- Holds together, for life, the joint on which a monitor turns from landscape to portrait, and fixes its friction without adjustment.
- Stack, from the front: a steel carrier 4 mm thick, with a 6 mm hole countersunk to 9 mm at the front; a friction disc, 3 mm; a steel web, 2.5 mm; two disc springs; a bronze plate, 1.5 mm. All but the carrier and the web have 8.2 mm bores; the web's opening is larger.
- The springs are 1.5 mm high when free and must be held at 1.2 mm each, where they press with 1,230 N.
- This part turns with the carrier and rubs on the bronze plate.
- Another plate slides over the carrier's front, so nothing may stand proud there.
- Behind the bronze plate a rounded boss passes 2.6 mm away.
- The screen puts 3.7 N·m of tipping moment on the disc.
- 100,000 a year.

The friction has to come out right without anyone setting it, so length must set the springs and riveting force must not. A shoulder does that. The 8 mm shank is 9.4 mm long, exactly 3 + 2.5 + 2 × 1.2 + 1.5, and its end seats on the carrier before the tail is formed. An error of 0.1 mm in the stack changes the 0.6 mm of spring travel, and so the force, by about a sixth.

The tail is 6 mm across. It is spun into the carrier's countersink and ends 0.1 mm below the surface, so the sliding plate passes. It carries 1,230 / 28.3 = 43 MPa. Tipping does not add much: the springs press the disc's 10 mm radius with 12 N·m of holding moment, against 3.7.

The head is 16 mm across, for about 8 MPa on the bronze, and 2 mm thick, which leaves 0.6 mm to the boss.

Soft C10C steel, cold-headed and zinc-plated, forms the head and spins over without cracking.

The model, in OpenSCAD:

```openscad
// Rivet. Its shoulder, at z = 0, seats on the carrier and sets the springs; its tail is spun into the countersink.

$fn = 96;

DISC_T = 3;
CONE_H = 1.2;
THRUST_T = 1.5;
YOKE_T = 2.5;
YOKE_WEB = 17.5;
CARRIER_T = 4;
THRUST_X = YOKE_WEB - 2 * CONE_H;
CARRIER_X = YOKE_WEB + YOKE_T + DISC_T + CARRIER_T;

RIVET_D = 8;
RIVET_HEAD = 16;
RIVET_TAIL = 6;
RIVET_SINK = 9;
RIVET_NECK = THRUST_X - THRUST_T - CARRIER_X + CARRIER_T;
RIVET = [
    [RIVET_TAIL / 2, 0],
    [RIVET_D / 2, 0],
    [RIVET_D / 2, RIVET_NECK],
    [RIVET_HEAD / 2, RIVET_NECK],
    [RIVET_HEAD / 2, RIVET_NECK - 2],
    [0, RIVET_NECK - 2]
];

end = CARRIER_T - 0.1;

// A profile (r, z) revolved about z.
module turned(corners) {
    rotate_extrude() polygon(corners);
}

turned(concat(
    [
        [0, end],
        [RIVET_SINK / 2 - 0.1, end],
        [RIVET_TAIL / 2, CARRIER_T - (RIVET_SINK - RIVET_TAIL) / 2]
    ],
    RIVET
));
```
